A robot's forearm: gear case behind, wrist reducer in front. 200 a year.

Depth D forward from the rear joint face; X, Y from the centre axis.
- Rear plate: M10 at (19, ±116), (−138, ±68), (−114, ±102), (80, 46), (91, 8), (87, −28); Ø10 pins at (58, 72), (−126, −85).
- Shaft gears Ø89 on the axis, D 5–49. At 112°, 180°, 248°: pinions Ø53 at 120 mm, idlers Ø56 at 69 mm, on Ø12 studs standing on faces at D 61, 45, 29.
- Bearing Ø85 at D 75–88; seal Ø80 at D 89–97.
- Reducer seat D 1038: body Ø140, 40 deep; twelve M6 on Ø158.
- Shaft Ø50 on the axis, from the gears to the reducer, with a Ø72 coupling at D 959–993.
- Gauge hole Ø6, 6 deep, on top at X 0, D 1008, for setting the roll angle.
- Load ahead of that seat: 196 N at 512 mm, 250 N at 217 mm, doubled in motion.
- Oil stays in the gear case, with fill and drain.
- Front 700 mm within Ø220.
- M8 fixing points for hoses.

Weight out here loads every joint behind it, and the shape is a hollow case that runs into a tube. That points to aluminium, sand-cast on a core, in A356.

Stiffness sizes the tube: Ø136 with a 7 mm wall. Taken as a tube over its whole 1,390 mm lever, it sags by 196 × 1,390³ / (3 × 72,000 × 5.9×10⁶) = 0.4 mm under the payload. Stress is only about 13 MPa with the loads doubled. The collar grows to Ø198 for the reducer's screws.

The case follows the three pinions in lobes with 12 mm walls, and fades into the tube over a cone. A 10 mm web closes it in front. The web's thicker hub holds bearing and seal, and pillars on it carry the idlers' studs. A rib inside feeds that hub with metal during casting.

Six of the M10 threads lie over the oil and the other three half over it, so all nine stay blind, with 22 mm of thread in holes 25 mm deep. Below the drill's point that leaves at least 2.4 mm of metal over the oil room, and a sand core can sit 1 mm off. With 25 mm of thread, drilled 28 mm deep, the three would stop as little as 0.3 mm short of the room. The screw at (80, 46) comes through 48 mm of elbow housing and motor plate. At 70 mm long it would reach the very end of its thread, so the housing's designer is asked for a 65 mm screw there, which holds in 17 mm. Bearing seat and reducer seat are bored after casting.

The part in CadQuery (millimetres):

```python
"""Forearm. The origin lies on the centre axis, 20 mm behind the rear joint face. z runs rearward, so D = -20 - z, and y is up."""

import math
import cadquery as cq

FOREARM = 1550
STOCK, EDGE = 3, 0.5  # sand castings; lead-in chamfers and broken edges
WARM_FIT = 0.03  # a C3 bearing or a stud in an aluminium casting, which stays tight when it is warm
THREAD = {6: 1, 8: 1.25, 10: 1.5}
OIL_PLUG_D = 12


def polar(r, angle, at=(0, 0)):
    return at[0] + r * math.cos(math.radians(angle)), at[1] + r * math.sin(math.radians(angle))


def circle_of(pcd, count):
    return [polar(pcd / 2, 360 * k / count) for k in range(count)]


def mirrored(*points):
    """The points and their images about the x axis."""
    return [(x, side * y) for x, y in points for side in (1, -1)]


class Gear:
    def __init__(self, module, teeth, z0):
        self.module, self.teeth, self.z0 = module, teeth, z0

    @property
    def tip(self):
        return self.module * (self.teeth + 2)

    def centres(self, mate):
        return self.module * (self.teeth + mate.teeth) / 2


UNDER = cq.Plane((0, 0, 0), (1, 0, 0), (0, 0, -1))  # seen from under, y and z change sign
FROM_Y, FROM_MINUS_Y = cq.Plane((0, 0, 0), (1, 0, 0), (0, 1, 0)), "XZ"

ROOT = 275  # from the elbow's axis to the wrist motors' flanges, which lie at z = 0
PLATE_Z, APEX_Z = -20, ROOT - FOREARM
CASE_BAND, PLATE_PROUD = -44, 2.5  # the gear case's flange and the motor plate stand proud
CASE_PORT_Z = -56  # it is drained below, and filled from above by measure, up to the shafts
CASE_R, CASE_MOUTH_D, LOBE_R, GEAR_CENTRES, MOTOR_SPREAD = 102, 163, 67, 120, 68
MOTOR_ANGLES = [180 + k * MOTOR_SPREAD for k in (-1, 0, 1)]  # roll, bend, flange
WRIST_MOTORS = [polar(GEAR_CENTRES, angle) for angle in MOTOR_ANGLES]
PLATE_SCREWS, THROUGH_SCREWS, SUNK_SCREWS = mirrored((19, 116), (-138, 68), (-114, 102)), [(80, 46)], [(91, 8), (87, -28)]  # the elbow's housing is bolted to the back of the motor plate: these lie beside its flange, go through it, and lie under it
PLATE_DOWELS = [(58, 72), (-126, -85)]
CONE = [(-62, 1, 0), (-86, 0.92, 26), (-110, 0.74, 23), (-134, 0.48, 15), (-158, 0.2, 6)]  # z, how much of the flare is left, and the degrees by which the valleys between the lobes curve inward
CONE_END, TUBE_OD, TUBE_WALL, CASE_WALL = -182, 136, 7, 12
COLLAR_D, COLLAR_TOP, ROLL_SEAT = 198, APEX_Z + 284, APEX_Z + 217
TUBE_BOSSES, BOSS_TOP = mirrored((-310, 40), (-435, 40)), 75  # z, x: mounting bosses above and below
TIE_BOSS = (-918, -40)
SMALL_PILOT = 95
SHAFT_GEARS = [Gear(1.5, 57, z) for z in (-69, -53, -37)]  # roll, bend, flange
IDLER, IDLER_SHANK, PILLAR_D = Gear(1.5, 35, 11), (12, 12), 32  # from the face that its stud is pressed into; the shank's diameter and length
IDLER_SEATS = [(polar(g.centres(IDLER), angle), g.z0 - 1 - IDLER.z0) for g, angle in zip(SHAFT_GEARS, MOTOR_ANGLES)]
CASE_SEAL_D, CASE_SEAL_Z = 80, -117
WEB_Z, WEB_HUB_Z, WEB_HUB_D = (-112, -102), (-121, -91), 112
CASE_MOUTH_Z, FEED_RIB = -50, 18  # a rib inside the gear case feeds the web's hub from the gate
ROLL_BODY_D, ROLL_BODY_DEPTH, ROLL_PCD = 140, 40, 158
ROLL_BEARING_Z, WEB_BORE = -108, 85 - WARM_FIT


def spun(points):
    """Revolves a half section (r, z) about the z axis."""
    return cq.Workplane("XZ").polyline(points).close().revolve(360, (0, 0, 0), (0, 1, 0))


def barrel(d, z0, z1, at=((0, 0),), plane="XY"):
    return cq.Workplane(plane).workplane(offset=min(z0, z1)).pushPoints(at).circle(d / 2).extrude(abs(z1 - z0))


def outline(points):
    """A polygon as a sketch; a third number rounds that corner."""
    sketch = cq.Sketch().polygon([p[:2] for p in points + points[:1]])
    for x, y, *size in points:
        if size:
            sketch = sketch.vertices(cq.selectors.NearestToPointSelector((x, y, 0))).fillet(size[0]).reset()
    return sketch


def hull(*circles, hollows):
    """The band round circles (x, y, r) that are listed anticlockwise; hollows: the degrees by which it curves inward after each."""
    ways = []
    for (x0, y0, r0), (x1, y1, r1) in zip(circles, circles[1:] + circles[:1]):
        ways.append(math.degrees(math.atan2(y1 - y0, x1 - x0) - math.acos((r0 - r1) / math.hypot(x1 - x0, y1 - y0))))
    edges = []
    for k, (x, y, r) in enumerate(circles):
        a, b, (nx, ny, nr) = ways[k - 1] - hollows[k - 1], ways[k] + hollows[k], circles[(k + 1) % len(circles)]
        start, end = polar(r, b, (x, y)), polar(nr, ways[k] - hollows[k], (nx, ny))
        edges.append(cq.Edge.makeThreePointArc(*(cq.Vector(*polar(r, t, (x, y))) for t in (a, a + (b - a) % 360 / 2, b))))
        if hollows[k]:
            middle = polar(math.dist(start, end) / 2 / math.cos(math.radians(hollows[k] / 2)), ways[k] + 90 + hollows[k] / 2, start)
            edges.append(cq.Edge.makeThreePointArc(cq.Vector(*start), cq.Vector(*middle), cq.Vector(*end)))
        else:
            edges.append(cq.Edge.makeLine(cq.Vector(*start), cq.Vector(*end)))
    return cq.Wire.assembleEdges(edges)


def case_section(z, flare=1, wall=0, valley=0):
    """The gear case round the centre gears and three pinions; as the flare fades it becomes the tube."""
    r = TUBE_OD / 2 - wall
    lobes = [(x * flare, y * flare, r + (LOBE_R - TUBE_OD / 2) * flare) for x, y in WRIST_MOTORS]
    section = hull((0, 0, r + (CASE_R - TUBE_OD / 2) * flare), *lobes, hollows=[0, valley, valley, 0])
    return section.moved(cq.Location(cq.Vector(0, 0, z)))


def raised(wall, z0, z1):
    """The gear case's section, extruded from z0 to z1."""
    return cq.Workplane(obj=cq.Solid.extrudeLinear(case_section(z0, wall=wall), [], cq.Vector(0, 0, z1 - z0)))


def flared(rows, wall=0):
    return cq.Workplane(obj=cq.Solid.makeLoft([case_section(z, flare, wall, valley) for z, flare, valley in rows]))


def pilot(d):
    """The drill that goes before a tap."""
    return {8: 6.8}.get(d, d - THREAD[d])


def tapped(d, at, top, depth, plane="XY"):
    thread = barrel(d, top - depth, top + 1, at, plane)
    return thread.union(barrel(pilot(d), top - depth - 2 * THREAD[d], top, at, plane))


BOSS_SIDES = [(FROM_Y, [(x, -z) for z, x in TUBE_BOSSES + mirrored(TIE_BOSS)]), (FROM_MINUS_Y, [(x, z) for z, x in TUBE_BOSSES])]


def forearm_blank():
    r = TUBE_OD / 2
    blank = raised(-PLATE_PROUD, CASE_BAND - PLATE_PROUD, PLATE_Z).faces("<Z").edges().chamfer(PLATE_PROUD - 0.5)
    blank = blank.union(raised(0, CONE[0][0], CASE_BAND))
    blank = blank.union(flared([*CONE, (CONE_END, 0.02, 0)]))
    tube = outline([(0, CONE_END + 30), (r + 4, CONE_END + 30), (r + 4, CONE_END - 2, 20), (r, CONE_END - 30, 60), (r, COLLAR_TOP + 2, 8), (COLLAR_D / 2, COLLAR_TOP - 1, 6),
                    (COLLAR_D / 2, ROLL_SEAT), (0, ROLL_SEAT)])
    blank = blank.union(cq.Workplane("XZ").placeSketch(tube).revolve(360, (0, 0, 0), (0, 1, 0)))
    for plane, places in BOSS_SIDES:
        blank = blank.union(cq.Workplane(plane).workplane(offset=10).pushPoints(places).circle(15).extrude(BOSS_TOP - 10, taper=3))
    return blank


def forearm_core():
    r, mouth = TUBE_OD / 2 - TUBE_WALL, CASE_MOUTH_D / 2 + 1
    core = flared([(z + 2, *rest) for z, *rest in [*CONE, (CONE_END, 0.02, 0)]], CASE_WALL)
    core = core.union(raised(CASE_WALL, CONE[0][0] + 2, CASE_MOUTH_Z))
    core = core.union(barrel(CASE_MOUTH_D, CASE_MOUTH_Z - 1, PLATE_Z + 60))
    core = core.union(barrel(SMALL_PILOT + 7, CASE_MOUTH_Z - 1, PLATE_Z + 8, WRIST_MOTORS))
    core = core.union(barrel(IDLER.tip + 16, CASE_MOUTH_Z - 1, PLATE_Z + 8, [place for place, _ in IDLER_SEATS]))
    core = core.cut(barrel(400, *WEB_Z))  # the web that carries the rear bearing and the idlers' pillars
    core = core.cut(barrel(WEB_HUB_D, *WEB_HUB_Z))
    rib = outline([(mouth, CASE_MOUTH_Z), (mouth - 3, WEB_HUB_Z[1], 6), (0, WEB_HUB_Z[1]), (0, WEB_HUB_Z[0]), (CASE_R, WEB_HUB_Z[0]), (CASE_R, CASE_MOUTH_Z)])
    core = core.cut(cq.Workplane("XZ").placeSketch(rib).extrude(FEED_RIB / 2, both=True))
    for place, z in IDLER_SEATS:
        foot = WEB_Z[1] - 1
        height = z + STOCK - foot
        pillar = cq.Solid.makeCone(PILLAR_D / 2 + height * math.tan(math.radians(2)), PILLAR_D / 2, height, cq.Vector(*place, foot))
        core = core.cut(cq.Workplane(obj=pillar))
    return core.union(spun([(0, -80), (35, -80), (35, WEB_HUB_Z[0] - 2), (r, WEB_Z[0] - 60), (r, COLLAR_TOP - 12), (ROLL_BODY_D / 2 - STOCK, COLLAR_TOP - 24),
                            (ROLL_BODY_D / 2 - STOCK, ROLL_SEAT - 70), (0, ROLL_SEAT - 70)]))


result = forearm_blank().cut(forearm_core())

# the idlers' pillars
for place, z in IDLER_SEATS:
    result = result.cut(barrel(PILLAR_D + 6, z, z + STOCK + 1, [place]))
    result = result.cut(barrel(IDLER_SHANK[0], z - IDLER_SHANK[1] - 0.5, z + 1, [place]))

# the rear bearing and its seal in the web
bearing_top = ROLL_BEARING_Z + 14
result = (
    result
    .cut(barrel(98, bearing_top, WEB_HUB_Z[1] + 1))
    .cut(spun([(0, ROLL_BEARING_Z), (WEB_BORE / 2, ROLL_BEARING_Z), (WEB_BORE / 2, bearing_top - EDGE), (WEB_BORE / 2 + EDGE, bearing_top), (0, bearing_top)]))
    .cut(barrel(CASE_SEAL_D, CASE_SEAL_Z, ROLL_BEARING_Z))
)

# the rear joint face
result = result.cut(tapped(10, PLATE_SCREWS + THROUGH_SCREWS + SUNK_SCREWS, PLATE_Z, 22))  # these lie over the oil room, or half over it, and stay blind
result = result.cut(barrel(10, PLATE_Z - 14, PLATE_Z + 1, PLATE_DOWELS))

# the roll unit's seat
seat_r, seat_floor = ROLL_BODY_D / 2, ROLL_SEAT + ROLL_BODY_DEPTH + 2
result = result.cut(spun([(0, seat_floor), (seat_r, seat_floor), (seat_r, ROLL_SEAT + EDGE), (seat_r + EDGE, ROLL_SEAT), (0, ROLL_SEAT)]))
result = result.cut(tapped(6, circle_of(ROLL_PCD, 12), -ROLL_SEAT, 16, UNDER))

# the mounting bosses
boss_floor = BOSS_TOP - 11
boss_hole = spun([(0, boss_floor - 2 * THREAD[8]), (pilot(8) / 2, boss_floor - 2 * THREAD[8]), (pilot(8) / 2, boss_floor), (4, boss_floor),
                  (4, BOSS_TOP - EDGE), (4 + EDGE, BOSS_TOP), (0, BOSS_TOP)]).val()
for plane, places in BOSS_SIDES:
    result = result.cut(cq.Workplane(plane).pushPoints(places).eachpoint(lambda loc: boss_hole.moved(loc), True))

# the threads for taper plugs, DIN 906
port_x, port_top = WRIST_MOTORS[0][0], WRIST_MOTORS[0][1] + LOBE_R
for plane, y in ((FROM_Y, -CASE_PORT_Z), (FROM_MINUS_Y, CASE_PORT_Z)):
    result = result.cut(barrel(OIL_PLUG_D, port_top - CASE_WALL - 1, port_top + 1, [(port_x, y)], plane))

# Each axis has one on either side. A gauge with two pins drops into the pair at the axis's reference angle, where its encoder is set
result = result.cut(barrel(6, COLLAR_D / 2 - 6, COLLAR_D / 2 + 1, [(0, -ROLL_SEAT - 30)], FROM_Y))

# the cut edges that a hand meets
for end in (">Z", "<Z"):
    result = result.newObject(result.faces(end).val().outerWire().Edges()).chamfer(EDGE)
```
